A roller chain drives each track of a rover from inside a hollow wall. It needs a cover that keeps grease in and muddy water out, and that comes off for service.

Datum: the large wheel's centre, on the face of the 4.76 mm aluminium plate that the drive stands on. It is 110 mm above the ground; the rover wades 100 mm deep. With its chain the wheel is 81 mm across, and the shaft that carries it ends 27 mm from the plate. The pinion is 266 mm ahead and 15 mm higher. Around the pinion, screws with 12 mm washers stand 24 mm ahead and behind and 31 mm above and below. They and the pinion shift up to 8 mm forward to tension the chain. The screws hold the motor plate on the plate's other face, and its O-ring seals the slots they move in. The M8 screw heads of two spacers, 14 mm across and 4.4 mm high, stand 115 mm ahead of the datum, one 37 mm above it and one 26 mm below.

A wall sheet lies 30.9 mm from the plate and comes off. It closes an opening in a fixed sheet that lies 30 mm from the plate. The opening runs from 58 mm below the datum to 120 mm above, and from 58 mm behind to 618 mm ahead. The plate may be drilled where you like. Left and right drives are mirrored. 24 a year.

A deep tub with a round end would need a mould or a lot of welding. For 24 a year I print it in nylon powder and paint it to seal the surface.

Depth is the tight direction. Inside I have 28.2 mm, 1.2 more than the shaft needs. With a 2 mm wall the case ends 30.2 mm from the plate, 0.7 short of the wall sheet. That is 0.2 mm into the fixed sheet's opening, which the lowest lug passes with 1.6 mm to spare. Sideways the inside is 43.5 mm from the centre line, which clears the chain by 3 mm. The nose reaches 42 mm past the pinion, because the washers come to about 40 when shifted fully forward.

The flange is 3 mm thick. It squeezes a 3 mm gasket of nitrile foam until its lugs meet the screws' clinch nuts, which stand 2 mm proud of the plate. Without these stops the screws could pull the case onto the shaft. Eight M4 screws sit in lugs outside the gasket, so they can't leak. Their holes are 5.2 mm, since a long print shrinks unevenly. A membrane vent goes in the nose, about 127 mm above the ground. The case is symmetrical about its centre line and fits both sides.

The part in FreeCAD (millimetres):

```python
"""Chain case."""

import math
import FreeCAD as App
import Part
from FreeCAD import Vector

gasket_gap = 2
track_h = 220
axle_z = track_h / 2
sprocket_y = -280
motor_y, motor_z = -14.4, 125  # a new chain of 74 links sags 4 here
chain_room, chain_case_wall, chain_case_depth, chain_case_land = 43.5, 2, 30.2, 6  # the chain runs in grease in a closed case
chain_case_nose, chain_vent_z = 42, 16  # beyond the pinion; its membrane vent lies above the wading depth
chain_case_screws = [(x, s * y) for x, y in ((-38, 38), (80, 54), (165, 54), (280, 54)) for s in (-1, 1)]


def pad(face, start, end):
    """Extrudes a face upwards, from start to end."""
    return face.translated(Vector(0, 0, start)).extrude(Vector(0, 0, end - start))


def rounds(points, d, start, end):
    """Cylinders along z from start to end."""
    return [Part.makeCylinder(d / 2, end - start, Vector(x, y, start)) for x, y in points]


RIGHT = Vector(1, 0, 0)
sprocket_at, motor_at = (sprocket_y, axle_z), (motor_y, motor_z)
chain_span = math.dist(sprocket_at, motor_at)


def chain_case_outline(grow):
    """Along x from the chain wheel's centre, round the pinion and the motor plate's screws."""
    r, front = chain_room + grow, chain_span + chain_case_nose + grow
    corner = 10 + grow
    x, y = front - corner, r - corner  # the front corners' centres
    k = corner * math.sqrt(0.5)
    return Part.Face(Part.Wire([
        Part.LineSegment(Vector(0, -r, 0), Vector(x, -r, 0)).toShape(),
        Part.Arc(Vector(x, -r, 0), Vector(x + k, -y - k, 0), Vector(front, -y, 0)).toShape(),
        Part.LineSegment(Vector(front, -y, 0), Vector(front, y, 0)).toShape(),
        Part.Arc(Vector(front, y, 0), Vector(x + k, y + k, 0), Vector(x, r, 0)).toShape(),
        Part.LineSegment(Vector(x, r, 0), Vector(0, r, 0)).toShape(),
        Part.Arc(Vector(0, r, 0), Vector(-r, 0, 0), Vector(0, -r, 0)).toShape(),
    ]))


# Keeps grease in and muddy water out; z = 0 is the track plate's inner face
# The fixed faces and threads that open into it (gearhead, bearing housing, two spacers) are set in anaerobic flange sealant
rim = gasket_gap + 3
case = pad(chain_case_outline(chain_case_wall), gasket_gap, chain_case_depth)
case = case.makeFillet(2, [e for e in case.Edges if e.CenterOfMass.z > chain_case_depth - 0.01])
land = pad(chain_case_outline(chain_case_land), gasket_gap, rim)
case = case.multiFuse([land] + rounds(chain_case_screws, 14, gasket_gap, rim)).removeSplitter()
case = case.cut(pad(chain_case_outline(0), gasket_gap, chain_case_depth - chain_case_wall))
for hole in rounds(chain_case_screws, 5.2, gasket_gap, rim):  # wide, as a long print shrinks unevenly
    case = case.cut(hole)
case = case.cut(Part.makeCylinder(12.3 / 2, chain_case_nose + chain_case_wall, Vector(chain_span, 0, chain_vent_z), RIGHT))

result = case
Part.show(result)
```
